The open right side of a computer case needs an edge along its roof that stiffens it and carries a removable cover. Measure from the case's front left lower corner, x right, y back, z up.

The roof's underside is at z = 318.8 and its edge at x = 183. The cover's lip passes over the rail with its inner face at z = 319.4; the cover's side is at x = 199 inside. The front wall's rear face is at y = 14, with a corner flange back to y = 23. The rear panel's roof flange fills x up to 174.5 from y = 466 to 479.

A swinging bar is locked up to the rail by an M3 screw at (189, 347), with up to 40 N on it. The bar's top is at z = 317.5, with 3 mm holes at y = 336.5 and 357.5 to be matched. Swinging out, it crosses x = 198 between y = 334 and 376. Quantity: 3,000 yearly.

The rail is an angle of 1 mm DX51D zinc-coated steel, laser cut, folded and powder coated with bare laps. Its flat runs from x = 172.5 to 198, so 10.5 mm lies under the roof for spot welds and the rest lies one roof thickness below the case's top, which makes room for the cover's lip.

A 5.8 mm lip turned down at x = 198 stiffens the free edge. It would block the bar, whose top stands above the lip's lower edge at z = 313. So the lip is left out from y = 323 to 382, at least 6 mm clear of the bar's path at each end. The flat goes on there, to x = 196, and takes the locking screw.

That screw is countersunk, because the cover slides 0.6 mm above it. Two 3 mm holes match the bar's. The inner rear corner is notched to x = 175.5 to clear the rear panel's flange.

The model, in CadQuery:

```python
"""Top rail."""

import cadquery as cq

T, SHELL_T, R = 1, 1.2, 1  # thicknesses, inside radius
BEND = T + R
SINK_DEPTH = 0.7
SINK_D = 5.6
HEIGHT = 320
SHELL_W, SIDE, ROOF = 183, 198, HEIGHT - SHELL_T
RAIL_X, RAIL_LIP, LIP_START = 172.5, 5.8, 33
TOP_LIP_GAP = (323, 382)
FRONT = 13
SLOT_WALL = 464
PORT_WALL = 478
REAR = PORT_WALL + T
BAR_Y = 347
LOCK_SCREW_X = 189
LOCK_SCREW_PEGS = (-10.5, 10.5)


def block(x, y, z):
    """A plate or a notch between limits."""
    return (
        cq.Workplane("XY", origin=(x[0], y[0], z[0]))
        .box(x[1] - x[0], y[1] - y[0], z[1] - z[0], centered=False)
    )


def lip(span):
    """The rail's bent edge over a span of y."""
    return (
        cq.Workplane("XZ", origin=(0, span[0], 0))
        .moveTo(SIDE, ROOF - RAIL_LIP)
        .lineTo(SIDE, ROOF - BEND)
        .tangentArcPoint((-BEND, BEND))
        .lineTo(SHELL_W, ROOF)
        .lineTo(SHELL_W, ROOF - T)
        .lineTo(SIDE - BEND, ROOF - T)
        .tangentArcPoint((R, -R))
        .lineTo(SIDE - T, ROOF - RAIL_LIP)
        .close()
        .extrude(-(span[1] - span[0]))
    )


rail = block((RAIL_X, SIDE - BEND), (FRONT + 0.5, REAR), (ROOF - T, ROOF))
for span in ((LIP_START, TOP_LIP_GAP[0]), (TOP_LIP_GAP[1], REAR)):
    rail = rail.union(lip(span))
rail = rail.cut(
    block((RAIL_X, RAIL_X + 3), (SLOT_WALL, REAR), (ROOF - T, ROOF))  # room for the rear panel's flange
)
rail = (
    rail.faces(">Z")
    .workplane(origin=(LOCK_SCREW_X, BAR_Y, ROOF))
    .pushPoints([(0, 0)])
    .cskHole(SINK_D - 2 * SINK_DEPTH, SINK_D, 90)
)
rail = (
    rail.faces(">Z")
    .workplane(origin=(LOCK_SCREW_X, BAR_Y, ROOF))
    .pushPoints([(0, y) for y in LOCK_SCREW_PEGS])
    .hole(3)
)

result = rail
```
